- Job: carry 600 A, and 25 kA for 10 cycles, from a bushing to a cable lug on the same axis, and hold 890 N of cable pull.
- Datum: the bushing's flat end face, tapped 5/8-11 on the axis, 29 mm deep. A rubber sleeve, 61.5 mm across, ends at the datum and must be covered.
- The fixing screw is 31.5 mm long under a head 19 mm across and 9.5 mm high. It goes in along the axis and needs at least 20 mm of thread in the bushing.
- The lug's spade is 34 mm wide and 13 mm thick, centred on the axis, with its hole 35 mm from the datum. Its rounded end lies 18 mm from the datum, and its barrel begins at 64 mm.
- A 5/8-11 bolt crosses the spade, reaches 18.5 mm beyond it and pulls with 12 kN.
- A housing of 57.5 mm bore slides over everything. Its conductive lining must touch this part near the datum.
- Yearly need: 5,000.

A lug on the axis needs a face half its thickness below it, so the tongue's flat lies 6.5 mm off centre. The part is turned from 6061-T6 bar, which holds a thread well, then milled and tinned.

A 61.5 mm rim covers the sleeve's end and presses into the housing's lining. A 3 mm bevel leads down to a 55.5 mm body, which clears the bore by 1 mm a side.

The screw's seat is 8 mm from the datum, so 23.5 mm of thread enters the bushing without bottoming. The 20 mm counterbore that passes its head runs out as a groove along the tongue.

The cross hole is tapped right through and countersunk to 17.5 mm. Beside it about 520 mm² remains, or 1.2 A/mm² at 600 A. The tongue ends at 61.7 mm, short of the lug's barrel. Its edges are chamfered where the housing slides over.

The part in OpenSCAD (millimetres):

```openscad
// Contact. Round base on the bushing's end, with an offset tongue that keeps the lug on the axis.

$fn = 192;

THREAD_D = 25.4 * 5 / 8;
CONTACT_L = 61.7;
CONTACT_D = 55.5;
BASE_L = 15.5;
RIM_D = 61.5;
RIM_L = 4;
BEVEL_L = 3;
BOLT_X = 35;
COUNTERSINK_D = 17.5;
COUNTERBORE_D = 20;
EDGE_BREAK = 0.5;
TONGUE_CHAMFER = 1;
// the edges that the housing slides over are eased
SHOULDER_LEAD = 1.5;
SIDE_BREAK_X = 20;
// seat and hole for the contact screw
SEAT_X = 8;
CLEAR_D = 16.1;
SPADE_T = 13;
LAP_Z = -SPADE_T / 2;
LAP_W = sqrt(pow(CONTACT_D, 2) - pow(SPADE_T, 2));
eps = 0.01;

// Solid of revolution about X. A corner is [x, diameter].
module revolve_x(corners) {
    rotate([0, 90, 0])
        rotate_extrude()
            polygon([for (c = corners) [c[1] / 2, c[0]]]);
}

// Section of a 45 degree cut along an edge of the tongue's lap.
module lap_chamfer(edge, size) {
    polygon([
        [edge - size - eps, LAP_Z + eps],
        [edge + size, LAP_Z - 2 * size],
        [edge + size, LAP_Z + eps]
    ]);
}

// Through hole down from z = 0, with a 90 degree countersink.
module countersunk_hole(d, sink_d, depth) {
    sink_h = (sink_d - d) / 2;
    translate([0, 0, -depth])
        cylinder(h = depth + eps, d = d);
    translate([0, 0, -sink_h])
        cylinder(h = sink_h + eps, d1 = d, d2 = sink_d + 2 * eps);
}

difference() {
    revolve_x([
        [0, CLEAR_D],
        [0, RIM_D - 2 * EDGE_BREAK],
        [EDGE_BREAK, RIM_D],
        [RIM_L, RIM_D],
        [RIM_L + BEVEL_L, CONTACT_D],
        [BASE_L - SHOULDER_LEAD, CONTACT_D],
        [BASE_L, CONTACT_D - 2 * EDGE_BREAK],
        [BASE_L + SHOULDER_LEAD, CONTACT_D],
        [CONTACT_L - EDGE_BREAK, CONTACT_D],
        [CONTACT_L, CONTACT_D - 2 * EDGE_BREAK],
        [CONTACT_L, COUNTERBORE_D],
        [SEAT_X, COUNTERBORE_D],
        [SEAT_X, CLEAR_D]
    ]);

    // space above the tongue
    translate([BASE_L, -RIM_D / 2, LAP_Z])
        cube([CONTACT_L, RIM_D, RIM_D]);

    // long edges of the lap
    for (side = [0, 1])
        mirror([0, side, 0])
            translate([SIDE_BREAK_X, 0, 0])
                rotate([90, 0, 90])
                    linear_extrude(height = CONTACT_L)
                        lap_chamfer(LAP_W / 2, EDGE_BREAK);

    // end edge of the lap
    rotate([90, 0, 0])
        linear_extrude(height = 2 * CONTACT_D, center = true)
            lap_chamfer(CONTACT_L, TONGUE_CHAMFER);

    // tapped 5/8-11 UNC
    translate([BOLT_X, 0, LAP_Z])
        countersunk_hole(THREAD_D, COUNTERSINK_D, CONTACT_D);
}
```
